- Replaceable lower cutting edge for a round hole in 2 mm stainless sheet. The cutting bore must be 12 mm.
- Two stand side by side, 30 mm between centres, in the flat top of a hardened steel post. That flat is 33 mm wide across the pair's line.
- Below each, a 16 mm passage runs down through the post for the slugs.
- The edge must lie flush with the flat, and be removable with a drift from below.
- Load: about 30 kN downward, each stroke.
- Oil is present. Two are needed a year.

A round edge that wears and is then replaced is best turned. D2 is hardened to about 61 HRC, then ground outside and on the face.

The outside is 20 mm. That leaves 4 mm of wall round the bore, 10 mm of post between the two buttons, and 6.5 mm to the side of the flat. It is ground 0.03 mm over size for a press fit, and its foot tapers by 0.5 mm over 2 mm so that it enters straight.

The bore is 12 mm for the first 6 mm, then 13 mm, so slugs come loose below the edge. At 25 mm long, the button rests on a shoulder round the 16 mm passage. That ring is about 83 mm², so 30 kN gives 360 MPa, which both hardened pieces bear. The same shoulder leaves the foot open to a drift. Being round and flat, the button fits at any angle.

CAD program (OpenSCAD, mm):

```openscad
// Die button.

$fn = 96;

DRILL_POINT = 20;  // slope of the cone that a 140 degree drill leaves
PRESS_FIT = 0.03;

// Outside diameter, length, bore and depth of the cutting land
d = 20;
length = 25;
bore_d = 12;
land = 6;

BUTTON_RELIEF = 0.5;
BUTTON_LEAD = [0.5, 2];  // radial, axial

module button_section(top = 0) {
    r = (d + PRESS_FIT) / 2;
    bore = bore_d / 2;
    foot = -length;
    lead = BUTTON_LEAD[0];
    lead_l = BUTTON_LEAD[1];
    wide = bore + BUTTON_RELIEF;
    cone = -land - BUTTON_RELIEF * tan(DRILL_POINT);

    polygon([
        [bore, top],
        [bore, -land],
        [wide, cone],
        [wide, foot],
        [r - lead, foot],
        [r, foot + lead_l],
        [r, top]
    ]);
}

rotate_extrude() button_section();
```
